A flexible wall senses the outlet pressure in an air regulator and moves the valve. This part is its airtight layer. Heights are from the underside of its centre plate, with the valve fully open.

- Up to 10 bar acts from below, on about 680 mm². A 0.3 mm woven polyester ply, bonded on top, carries the pull.
- The middle rises 4 mm from this position, with as little resistance as possible.
- Middle: clamped, ply included, to 0.9 mm between a 26.4 mm plate with a lower edge of 2.4 mm radius and an 18 mm hub with a 12 mm spigot.
- Rim: clamped to 0.9 mm in a 40 mm recess, under a bonnet face at +2 that opens at 34 mm. The recess's floor has a groove 1 mm deep, from 36.4 to 39.1 mm in diameter.
- Damp air with traces of compressor oil, -10 to 60 °C.
- 20,000 a year.

The rubber only has to seal and bend, since the ply takes the pull. At 10 bar that is about 1 MPa x 1.9 mm = 1.9 N per mm of the roll, which would stretch bare rubber this thin. I use nitrile, which withstands oil traces, and vulcanise it onto the ply in the mould.

It is 0.8 mm thick. With the ply that makes 1.1 mm, clamped to 0.9, so the rubber is squeezed by a quarter and seals at rim and middle.

A roll between plate and rim gives the travel by bending instead of stretching. It bulges upward, away from the pressure, which keeps it in shape. I mould the middle 2 mm below the rim. Over the 4 mm stroke it then ends 2 mm above, so the roll works equally both ways.

A bead under the rim, 1.1 mm wide and 1 mm high, sits in the groove and keeps the rim from being drawn inward. The 12.2 mm hole fits over the hub's spigot.

The model, in CadQuery:

```python
"""Diaphragm."""

import cadquery as cq

BODY_R = 28
PILOT_EDGE = 0.8
DIAPHRAGM_D = 39.6
DIAPHRAGM_HOLE = 12.2
DIAPHRAGM_T = 1.1
PLY_T = 0.3
DISH, ROLL_R, ROLL_W, ROLL_APEX, ROLL_BEND = 2, 15, 4.8, 6.3, 1.9
BEAD_R, BEAD_W, BEAD_H = 18.3, 1.1, 1  # keys the diaphragm's rim into the body
PLATE_T = 1.2
PLATE_BEND = 1.2


def section(*corners):
    """Half section in the XZ plane, from corners (r, z) or (r, z, fillet radius)."""
    points = [corner[:2] for corner in corners]
    sketch = cq.Sketch().polygon(points + points[:1])
    for r, z, radius in (corner for corner in corners if len(corner) == 3):
        sketch = sketch.vertices(cq.NearestToPointSelector((r, z, 0))).fillet(radius).reset()
    return sketch


def diaphragm_layer(start, end, hole=DIAPHRAGM_HOLE / 2, rim=DIAPHRAGM_D / 2):
    """Half section of the diaphragm between two depths under its upper face."""
    above = section((0, 0), (ROLL_R - ROLL_W / 2, 0, PLATE_BEND + PLATE_T), (ROLL_R, ROLL_APEX, ROLL_BEND),
                    (ROLL_R + ROLL_W / 2, DISH, PILOT_EDGE), (BODY_R, DISH), (BODY_R, BODY_R), (0, BODY_R))
    outline = above.wires().val()
    return (
        cq.Sketch()
        .face(outline.offset2D(end)[0])
        .face(outline.offset2D(start)[0], mode="s")
        .push([((hole + rim) / 2, 0)])
        .rect(rim - hole, BODY_R, mode="i")
        .reset()
    )


def revolved(sketch):
    """Solid of a half section turned about the Z axis."""
    return cq.Workplane("XZ").placeSketch(sketch).revolve(360, (0, 0, 0), (0, 1, 0))


rim = DISH - DIAPHRAGM_T
bead = section((BEAD_R, rim), (BEAD_R, rim - BEAD_H, 0.4), (BEAD_R + BEAD_W, rim - BEAD_H, 0.4), (BEAD_R + BEAD_W, rim))
diaphragm = revolved(diaphragm_layer(PLY_T, DIAPHRAGM_T)).union(revolved(bead))

result = diaphragm
```
